Pull, push or twist on a motor's 6 mm encoder lead must stop at the cable outlet, before it reaches the small plug inside. Design the piece that grips the jacket there. The lead's middle runs 7 mm above the outlet's seat, through a grommet that ends 4 mm in from the outer face. Behind the grommet, ribs form a pocket a little over 3 mm long and 11.1 wide at the seat, narrowing by 0.6° a side up to a roof at 12.5; the ribs at its back leave a 7.6 mm gap for the lead. The outlet is filled from below, then set down onto a gasket whose top lies at 1.25. Expect about 100 °C and 10,000 a year.

Since the outlet is open only from below, the grip is a fork that is pressed up over the jacket; the gasket then keeps it in. No screw or tie is needed.

The jaws stand 4.8 apart, four fifths of the lead's width, so they squeeze it oval. The fork's floor lies 3.35 below the lead's middle to give the jacket somewhere to go, and over the last 2 mm the jaws flare by 1 a side so that they start over the lead.

The fork is 11 wide, with its sides leaning 0.6° like the ribs, so it has 0.05 a side all the way up. At 3 thick it fills the pocket: the back ribs take a push, the grommet's end a pull, and the side ribs a twist. It reaches from 1.25 to 12.45, just under the roof.

It is moulded in PBT-GF30 V0, which stays stiff at this heat, so the jaws stay 4.8 apart. The jacket between them takes a set, though, and the pinch weakens with time. Before release, pull, push and twist a lead that has been aged in its fork at 100 °C, to show that enough grip is left.

The model, in FreeCAD:

```python
"""Encoder ferrule.

The origin is on the lead's middle, 7 above the outlet's seat. Y points up, and z runs out along the lead from the back ribs.
"""

from math import radians, sin, tan
import FreeCAD as App
import Part
from FreeCAD import Vector

LEAD_IN = 0.4
OUTLET_H = 14.5
OUTLET_ROOF = 2
GASKET_ROOM = 1.25
GROMMET_H = 7
FERRULE_W, FERRULE_T, FERRULE_PLAY, FERRULE_PINCH = 11, 3, 0.05, 0.8  # a fork that pinches each jacket to this share of its width
GUIDE_DRAFT = 0.6
ENCODER_LEAD_D = 6


def slope(length, angle):
    return length * tan(radians(angle))


def outline(points):
    """A face through points (u, v) or (u, v, corner radius)."""
    corners = [Vector(p[0], p[1], 0) for p in points]
    path = []
    for i, p in enumerate(points):
        corner = corners[i]
        if len(p) == 3:
            r = p[2]
            back = (corners[i - 1] - corner).normalize()
            ahead = (corners[(i + 1) % len(corners)] - corner).normalize()
            angle = back.getAngle(ahead) / 2
            middle = (back + ahead).normalize()
            path.append((corner + back * (r / tan(angle)),
                         corner + middle * (r / sin(angle) - r),
                         corner + ahead * (r / tan(angle))))
        else:
            path.append((corner,))
    edges = []
    for last, this in zip(path[-1:] + path[:-1], path):
        edges.append(Part.LineSegment(last[-1], this[0]).toShape())
        if len(this) == 3:
            edges.append(Part.Arc(*this).toShape())
    return Part.Face(Part.Wire(edges))


def ferrule_floor(lead_d):
    """The bottom of the fork, from the middle of the lead that it squeezes oval."""
    return -lead_d / 2 / FERRULE_PINCH ** 0.5


lead_d = ENCODER_LEAD_D

foot, tip = GASKET_ROOM - GROMMET_H, OUTLET_H - OUTLET_ROOF - GROMMET_H - FERRULE_PLAY
side = lambda y: FERRULE_W / 2 - slope(y + GROMMET_H, GUIDE_DRAFT)
jaw, floor = FERRULE_PINCH * lead_d / 2, ferrule_floor(lead_d)
half = [(side(foot), foot, 0.4), (side(tip - LEAD_IN), tip - LEAD_IN), (side(tip) - LEAD_IN, tip), (jaw + 1, tip), (jaw, tip - 2), (jaw, floor, jaw - 0.2)]
fork = outline([*half, *[(-x, *rest) for x, *rest in half[::-1]]]).extrude(Vector(0, 0, FERRULE_T))

result = fork
Part.show(result)
```
